Two of these posts hold a steel bridge over each drive wheel's spring in a small indoor robot. Each stands on a 5 mm base plate and carries the 5 mm bridge with its underside 82 mm above the plate; both have a 5.5 mm hole on the post's axis. The spring pushes the bridge upward 25 mm to one side of the pair, with 80 N at rest and at worst 270 N when the wheel hits its upper stop. On that side a moving arm passes 10 mm from the post's axis. The yearly need is 1,200.

The spring pushes up, so the post is pulled and bent, not pressed. At worst each takes 135 N along its axis and 270 × 25 / 2 = 3.4 N m.

A 12 mm bar of 6061-T6 sees about 22 MPa from that, even where the thread hollows it, and leaves 4 mm to the moving arm. The bar's outside stays as bought. It is sawn, faced to 82 mm, chamfered 0.5 mm and tapped M5 at both ends, so the same screw serves top and bottom. Threads 13 mm deep take an M5 × 16 screw, which reaches 11 mm in through a 5 mm plate. Bending lifts one edge of the end face and loads that screw with roughly 3,400 / 5.5 = 620 N, plus the 135 N, which is little for M5.

The part in build123d (millimetres):

```python
"""Spring post."""

import math
from functools import cache
from build123d import *

BASE_Z = 43
BASE_T = 5
BASE_TOP = BASE_Z + BASE_T
WHEEL_D = 140
AXLE_Z = WHEEL_D / 2
AXLE_FLATS = 12
SWING_BAR = (30, 25)
SWING_Z = AXLE_Z - AXLE_FLATS / 2 + 0.5  # underside of the moving arm, in whose top the spring stands
SPRING_FITTED = 44
SPRING_SEAT = 3.5
SPRING_Z = SWING_Z + SWING_BAR[1] - SPRING_SEAT
SPRING_TOP = SPRING_Z + SPRING_FITTED
PILLAR_D = 12


def tan(degrees):
    return math.tan(math.radians(degrees))


def outline(points, radii=()):
    """A closed sketch through points; radii pairs the number of a corner with its rounding."""
    with BuildSketch() as sketch:
        with BuildLine():
            Polyline(*points, close=True)
        make_face()
        for corner, radius in radii:
            fillet(sketch.vertices().sort_by_distance((*points[corner], 0))[0], radius)
    return sketch.sketch


def lathe_section(points):
    """Half the section of a round piece, from (radius, z) points."""
    return Plane.XZ * outline(points)


def turned(profile, centre=False):
    """A round piece from (radius, z) points; centre closes it along the axis."""
    with BuildPart() as piece:
        revolve(lathe_section([(0, profile[0][1]), *profile, (0, profile[-1][1])] if centre else profile), Axis.Z)
    return piece.part


def tapped_hole(d, thread, drilled, drill):
    """A blind thread that goes down from z = 0, with the drill's point and a countersink."""
    return turned([(d / 2 + 0.3, 0), (d / 2, -0.3), (d / 2, -thread), (drill / 2, -thread), (drill / 2, -drilled), (0, -drilled - drill / 2 / tan(59)), (0, 0)])


def pillar_profile(length):
    return [(PILLAR_D / 2 - 0.5, 0), (PILLAR_D / 2, 0.5), (PILLAR_D / 2, length - 0.5), (PILLAR_D / 2 - 0.5, length)]


PILLAR_THREAD = (5, 13, 16, 4.2)
SPRING_POST_L = SPRING_TOP - BASE_TOP


def tapped_rod(length):
    with BuildPart() as rod:
        add(turned(pillar_profile(length), centre=True))
        with Locations(Rot(180, 0, 0), Pos(0, 0, length)):
            add(tapped_hole(*PILLAR_THREAD), mode=Mode.SUBTRACT)
    return rod.part


@cache
def make_spring_post():
    return tapped_rod(SPRING_POST_L)


result = make_spring_post()
```
